Under a quadcopter's lower plate run two payload rails. Four of these parts hang them there, each through a rubber bush.

- The plate is 1.6 mm thick. Directly above the rail it has a 3.2 mm locating hole, and 7 mm to each side of that a 2.7 mm hole for an M2.5 screw put in from above.
- The rail's axis lies 16 mm below the plate.
- The bush has a groove 14 mm in diameter and 3 mm wide, between lips 16.2 mm across.
- The battery's side is 13 mm from the rail's axis.
- The payload in a hard landing pulls down with 6.2 N on each front hanger. Pushing the rail through its bushes takes about 28 N along the rail at each one.
- Customers undo the screws repeatedly.

Yearly need: 12,000.

The bush dictates the ring: 14 mm bore, 3 mm thick, with 3 mm of wall outside it. A web 19 mm wide joins the ring to the foot.

Pushing the rail in is the hardest load. 28 N at about 9 mm below the bosses bends the 3 mm web by 258 N mm, or 9 MPa, which glass-filled nylon carries easily. The landing load is far smaller.

Two bosses, 6.8 mm deep, hold brass inserts, since screws that are undone often would wear out a plastic thread. Between them the foot thins to 3 mm. A tapered peg, 2.9 mm at its root and 1.4 mm high, finds the plate's hole and stays below its upper face. The foot is 20.8 mm wide, so it clears the battery by 2.6 mm.

The mould parts through the ring, and one slide forms the foot's upper face, peg and insert holes.

The part in CadQuery (millimetres):

```python
"""Rail hanger. z = 0 on the rail's axis, which runs along y; the plate's underside is at z = 16."""

import math

import cadquery as cq

PLATE = 1.6
LOWER = 256  # floor to the lower plate's underside
INSERT_BORE = 3.5
INSERT_HOLE = 5.4
RAIL_Z = 240
HANGER_D = 20
HANGER_T = 3
HANGER_BORE = 14
HANGER_SCREWS = 14
HANGER_BOSS = 6.8
PEG = 3
ON_FLOOR = (True, True, False)


def spun(*outline):
    """A turned piece from its half section, as (radius, z)."""
    return cq.Workplane("XZ").polyline(outline).close().revolve(360, (0, 0, 0), (0, 1, 0))


def insert_pin():
    """The hole for an insert, from z = 0 down."""
    r = INSERT_BORE / 2
    return spun((0, 0), (r + 0.2, 0), (r, -0.3), (r, -INSERT_HOLE), (0, -INSERT_HOLE))


HANGER_H = LOWER - RAIL_Z

half = (HANGER_SCREWS + HANGER_BOSS) / 2
low, inner = HANGER_H - HANGER_BOSS, half - HANGER_BOSS


def foot_outline(inset=0):
    """The foot's section as (x, z), drawn in by inset all round."""
    top, under = HANGER_H + 1 - inset, HANGER_H - HANGER_T + inset
    outside, inside, bottom = half - inset, inner + inset, low + inset
    return [
        (-outside, top),
        (-outside, bottom),
        (-inside, bottom),
        (-inside, under),
        (inside, under),
        (inside, bottom),
        (outside, bottom),
        (outside, top),
    ]


# foot with two bosses
foot = (
    cq.Workplane("XZ")
    .polyline(foot_outline())
    .close()
    .workplane(offset=HANGER_BOSS / 2)
    .polyline(foot_outline(HANGER_BOSS / 2 * math.tan(math.radians(1))))
    .close()
    .loft(ruled=True)
    .mirror("XZ", union=True)
)

web = (
    cq.Workplane("XZ")
    .center(0, HANGER_H / 2)
    .rect(HANGER_D - 0.8, HANGER_H)
    .extrude(HANGER_T / 2, both=True)
)
bore = cq.Workplane("XZ").circle(HANGER_BORE / 2).extrude(HANGER_T, both=True)
above = cq.Workplane("XY", origin=(0, 0, HANGER_H)).box(2 * HANGER_D, HANGER_D, 5, centered=ON_FLOOR)
# locates in the plate
peg = cq.Workplane(
    obj=cq.Solid.makeCone(PEG / 2 - 0.05, PEG / 2 - 0.2, PLATE - 0.2, pnt=cq.Vector(0, 0, HANGER_H))
)

hanger = (
    cq.Workplane("XZ")
    .circle(HANGER_D / 2)
    .extrude(HANGER_T / 2, both=True)
    .union(web)
    .cut(bore)
    .union(foot)
    .cut(above)
    .union(peg)
)
for x in (-HANGER_SCREWS / 2, HANGER_SCREWS / 2):
    hanger = hanger.cut(insert_pin().translate((x, 0, HANGER_H)))

result = hanger
```
